- Sits on a steering stem between its two bearings and keeps their inner rings apart while a nut clamps them.
- The stem is 24.98 mm in diameter.
- Datum: top face of the lower inner ring, z = 0. The upper inner ring begins at z = 78.4 mm. The housing's shoulders for the outer rings are the same 78.4 mm apart.
- Outside diameter of the inner rings: 33.6 mm below, 37 mm above. Both bearings have seals just outside that.
- The housing around the spacer is bored to 45 mm and doesn't turn.
- Load: axial squeeze from an M20 × 1.5 nut; allow 20 kN.
- Greased, closed space. Four a year.

Length is what matters here. At 78.4 mm the sleeve matches the housing's shoulders, so the nut clamps ring, sleeve and ring solid and doesn't load the balls against each other. A short sleeve would let the nut squeeze them. The usual ±0.3 mm for turned work is too loose for that, so I measure the distance between the shoulders in each housing and face its sleeve to that length, 0 to 0.02 mm over, zinc included.

I turn it from S235 bar, which gives two square, parallel ends in the lathe, and plate it with zinc. The outside is 32 mm, smaller than the lower ring's 33.6 mm, so it can't rub on a seal. The bore is 25.5 mm and slides freely over the stem.

Edges are broken by 0.5 mm. That leaves about 200 mm² of end face, so 20 kN gives roughly 100 MPa, well under the yield of 225 MPa for S235 bar this thick.

The model, in build123d:

```python
"""Stem spacer."""

from build123d import *

UP = (0, 0, 1)
FORE = (0, 1, 0)
RIGHT = (1, 0, 0)
SHAFT = 25
STEM_SHOULDER = 32
HEAD_BEARING = (25, 52, 15, 33.6)
TOP_BEARING = (25, 52, 20.6, 37)  # 3205, two rows
HEAD_BEARING_Z, RING_Z = 374, 488
TOP_BEARING_Z = RING_Z - TOP_BEARING[2]
BASE = (Align.CENTER, Align.CENTER, Align.MIN)


def at(origin, z=UP, x=None):
    """A place: the piece's z axis along z, its x axis along x."""
    return Location(Plane(origin, x_dir=x or (FORE if abs(z[0]) > 0.9 else RIGHT), z_dir=z))


def rods(d, length, *starts, way=UP, mode=Mode.ADD):
    """Cylinders that run from each start along way."""
    with Locations(*(at((*p, 0)[:3], way) for p in starts)):
        Cylinder(d / 2, length, align=BASE, mode=mode)


def holes(d, depth, *mouths, way=UP):
    """Holes that run from each mouth along way."""
    rods(d, depth, *mouths, way=way, mode=Mode.SUBTRACT)


outside = STEM_SHOULDER
bore = SHAFT + 0.5
length = TOP_BEARING_Z - HEAD_BEARING_Z - HEAD_BEARING[2]
edge = 0.5

with BuildPart() as part:
    rods(outside, length, (0, 0))
    holes(bore, length, (0, 0))
    chamfer(part.edges().filter_by(GeomType.CIRCLE), edge)

result = part.part
```
